A satellite receiver stands on a thin mast above our quadcopter. This piece joins the mast to its foot.

The foot is a flat aluminium plate, 1.5 mm thick; take its top as datum. An M3 x 6 button-head screw comes up through it on the mast's axis, so 4.5 mm of thread stands above the datum. Screw heads on the foot leave a clear circle of 8.5 mm radius round the axis. The mast is a solid carbon rod, 4 mm in diameter. Its lower end should stand 6 mm above the datum and be bonded in.

The worst load is a careless hand: 5 N sideways on the receiver, 87 mm above the datum. The mast must stand upright without play. It works outdoors, and 10,000 a year are needed.

Rod and screw share one axis, so a turned piece with a stepped hole right through it does the job. I make it from 6061-T6 bar.

The upper half is bored 4.1 mm and 6 mm deep, which leaves 0.05 mm of adhesive all round and holds the rod upright. The lower 6 mm is tapped M3. The screw fills 4.5 mm of that and can't reach the rod.

Outside it is 6.2 mm, so the wall round the rod is 1.05 mm. At the bottom of the bore the sideways knock gives 5 x 81 = 405 N mm, and on a section of 19 mm³ that is 21 MPa, a small part of the alloy's strength. The base spreads to a 9 mm flange, so the screw has to resist about 435 / 4.5 = 97 N of prying, well within an M3's clamping force. A cone leads from flange to barrel in place of a sharp corner.

The model, in FreeCAD:

```python
"""Mast socket."""

import FreeCAD as App
import Part
from FreeCAD import Vector

GLUE_GAP = 0.1
MAST_D = 4
MAST_BORE = MAST_D + GLUE_GAP
SOCKET_D, SOCKET_H, SOCKET_FLANGE, SOCKET_DEPTH = 6.2, 12, (9, 2), 6


flange, bore, floor = SOCKET_FLANGE[0] / 2, MAST_BORE / 2, SOCKET_H - SOCKET_DEPTH
section = [
    (3 / 2, 0),
    (flange, 0),
    (flange, SOCKET_FLANGE[1] - 0.8),
    (SOCKET_D / 2, SOCKET_FLANGE[1] + 0.6),
    (SOCKET_D / 2, SOCKET_H - 0.3),
    (SOCKET_D / 2 - 0.3, SOCKET_H),
    (bore + 0.3, SOCKET_H),
    (bore, SOCKET_H - 0.3),
    (bore, floor),
    (3 / 2, floor),
]
outline = Part.makePolygon([Vector(x, 0, z) for x, z in section + section[:1]])
socket = Part.Face(outline).revolve(Vector(0, 0, 0), Vector(0, 0, 1), 360)  # tapped M3

result = socket
Part.show(result)
```
